This upright carries the pivots of a glazed cabinet door, 1,810 mm high and 20 mm thick. Heights count from the door's foot, depths from its face, widths from the glass opening's edge. Rails meet it at 0–56, 532–588 and 1,754–1,810 mm; their 10 mm moulded edges need mitred partners. A loose panel with a 6 mm edge fills the lower opening and a 4 mm pane the upper one. Both start 9 mm deep and reach 8 mm past the opening's edge. The pivot axis is 30 mm out and 10 mm deep; the fixed frame is 18.5 mm beyond it. Pivot plates, 3 mm thick and 26 mm wide, bear 1.5 mm above the foot and 2.8 mm below the head. Their legs take 3.5 × 20 mm screws behind, 26, 50 and 74 mm from those faces. Each pivot sees 294 N sideways, the lower one 380 N down. Make 400 yearly.

At 46 mm wide, the pine stile leaves a 2.5 mm gap to the frame. Its square front corner would swing at √(16² + 10²) = 18.9 mm and hit the frame at 18.5 mm. Rounded to R8, it reaches 16.2 mm.

The inner 10 mm is moulded. Behind the moulding, a 6.4 mm groove holds the panel, and a rebate open to the back lets the pane go in last. Both leave 2 mm beyond the glass or panel. At each rail this strip is notched away and mitred.

Two 8 mm dowels per rail, 18 mm apart, sit in holes 21 mm deep in the solid wood. The pivot screw nearest each end passes between them. The ends are cut back for the pivot plates behind a 4 mm lip, which hides the steel. Screw pilots are 18 mm deep, so the face stays whole. All this is routed and drilled after sawing; the door is then painted.

CAD program (CadQuery, mm):

```python
"""Right hinge stile."""

import math

import cadquery as cq

HANDS = -1, 1
EASE = 0.4
SILL = 124
LINTEL = 1939
COVE, OVOLO, OGEE_W, LIP = 3, 4, 10, 9  # round the lights and the panels' fields
GAP, DOOR_T = 2.5, 20
DOOR_H = LINTEL - SILL - 2 * GAP
HINGE_STILE = 46
RAIL_W = 56
PANEL_H = 476
PANE_H = DOOR_H - 3 * RAIL_W - PANEL_H
PANEL_Z, PANE_Z = RAIL_W + PANEL_H / 2, DOOR_H - RAIL_W - PANE_H / 2
RAIL_Z = RAIL_W / 2, 1.5 * RAIL_W + PANEL_H, DOOR_H - RAIL_W / 2
PANEL_T = 15
GROOVE, REBATE = PANEL_T + EASE, DOOR_T  # the depths at which they end
PIVOT_X = 16  # a door turns on a pivot at its foot and one at its head
HEEL_R = 8  # keeps the hinge edge 2.2 clear of the frame as it swings
PIVOT_T = 3
PIVOT_LIP = 4
PIVOT_SCREWS = [26 + 24 * k for k in range(3)]  # clear of the dowels
FLANGE_T = 1
PIVOT_SEAT, END_PLAY = FLANGE_T + PIVOT_T - GAP, 1.3  # the play at the head lets the frame's rails swell
PIVOT_Z = PIVOT_SEAT, DOOR_H - PIVOT_SEAT - END_PLAY
PIVOT_SCREW = (3.5, 20)
DOOR_DOWEL = (8, 40)
DOOR_DOWEL_PITCH = 18
PILOT = {3: 2, 3.5: 2.5}


def mitred_edge(z, length):
    """One side of a light, seen from the front: it widens from the sight edge at x = 0."""
    return (
        cq.Workplane("XZ", origin=(0, 0, z))
        .polyline([
            (0, -length / 2),
            (OGEE_W, -length / 2 - OGEE_W),
            (OGEE_W, length / 2 + OGEE_W),
            (0, length / 2),
        ])
        .close()
        .extrude(-DOOR_T)
    )


def sticking(z, length, slot):
    """The moulded, mitred edge of a stile or rail, with the groove or rebate behind it."""
    c = math.sqrt(0.5)
    waste = (
        cq.Workplane("XY", origin=(0, 0, z))
        .moveTo(OGEE_W, 0)
        .threePointArc((OGEE_W - COVE + COVE * c, COVE * c), (OGEE_W - COVE, COVE))
        .lineTo(OVOLO, COVE)
        .threePointArc((OVOLO - OVOLO * c, COVE + OVOLO - OVOLO * c), (0, COVE + OVOLO))
        .lineTo(0, LIP)
        .lineTo(OGEE_W, LIP)
        .lineTo(OGEE_W, slot)
        .lineTo(-1, slot)
        .lineTo(-1, 0)
        .close()
        .extrude(length, both=True)
    )
    return mitred_edge(z, length).cut(waste)


# the stile, with its heel rounded
result = (
    cq.Workplane("XY", origin=(OGEE_W, 0, 0))
    .box(HINGE_STILE - OGEE_W, DOOR_T, DOOR_H, centered=False)
    .edges(">X and <Y")
    .fillet(HEEL_R)
)
for z, length, slot in (PANEL_Z, PANEL_H, GROOVE), (PANE_Z, PANE_H, REBATE):
    result = result.union(sticking(z, length, slot))

# dowel holes for the rails
dowels = [(DOOR_T / 2, z + s * DOOR_DOWEL_PITCH / 2) for z in RAIL_Z for s in HANDS]
result = result.cut(
    cq.Workplane("YZ", origin=(OGEE_W, 0, 0))
    .pushPoints(dowels)
    .circle(DOOR_DOWEL[0] / 2)
    .extrude(DOOR_DOWEL[1] / 2 + 1)
)

# pivot seats and their screws' pilot holes
for end, z in zip(HANDS, PIVOT_Z):
    seat = cq.Workplane("XY", origin=(0, PIVOT_LIP, min(z, z + end * PIVOT_T))).box(
        HINGE_STILE, DOOR_T - PIVOT_LIP, PIVOT_T, centered=False
    )
    pilots = (
        cq.Workplane("XZ", origin=(0, DOOR_T, 0))
        .pushPoints([(HINGE_STILE - PIVOT_X, z - end * dz) for dz in PIVOT_SCREWS])
        .circle(PILOT[PIVOT_SCREW[0]] / 2)
        .extrude(PIVOT_SCREW[1] - PIVOT_T + 1)
    )
    result = result.cut(seat).cut(pilots)
```
